- Joins the end of a floor bar to a leg inside an outdoor table.
- The bar is a tube, 10 mm wide and 20 mm high, with an open end that faces the leg. It can be cut shorter to suit this part.
- The leg offers an upright face, parallel to the bar's end, with an M5 thread level with the bar's middle and 13 mm behind its centre line. That face ends 13 mm past the thread.
- The screw's head is 9.5 mm across and goes in from the bar's side of the joint.
- Take the whole weight of a gas cylinder, 170 N downwards, on one joint.
- Wet surroundings.
- Two per table: 40,000 a year.

The thread lies beside the bar, so the joint needs a flat ear that reaches past the tube. A plate of 26 x 20 mm does this: one end covers the tube's open end and is welded to it, which also keeps rain out, and the other carries the screw.

It is 1.9 mm DC01, blanked and pierced in one stroke. The load acts in the plate's own plane, 8 mm from the bar's side: 170 x 8 = 1,360 N·mm over 127 mm³ is 11 MPa.

The 6 mm hole gives the M5 screw 0.5 mm of play each way for welding errors. It sits 13 mm from the bar's centre line, so the screw's head clears the tube by 3.2 mm. Beyond the hole 5 mm of metal remains. The corners are rounded to 1.2 mm, and the tab is powder coated with the frame.

The model, in FreeCAD:

```python
"""Frame tab."""

import FreeCAD as App
import Part
from FreeCAD import Vector

CABINET = 586
LEG = 52
BRACKET_HOLE = 13
LEG_IN = CABINET / 2 - LEG
M5_CLEAR = 6
TAB_T = 1.9
BAR_W = 10
BAR_H = 20
FRONT_BAR_Y = -267
FRAME_SCREW = LEG_IN + BRACKET_HOLE

HOLE_X = -FRAME_SCREW - FRONT_BAR_Y
X0 = -BAR_W / 2
X1 = HOLE_X + 8

# Flat blank with round corners
blank = Part.makeBox(X1 - X0, BAR_H, TAB_T, Vector(X0, -BAR_H / 2, 0))
corners = [e for e in blank.Edges if e.BoundBox.ZLength > TAB_T / 2]
blank = blank.makeFillet(1.2, corners)

hole = Part.makeCylinder(M5_CLEAR / 2, TAB_T + 2, Vector(HOLE_X, 0, -1))
result = blank.cut(hole)

Part.show(result)
```
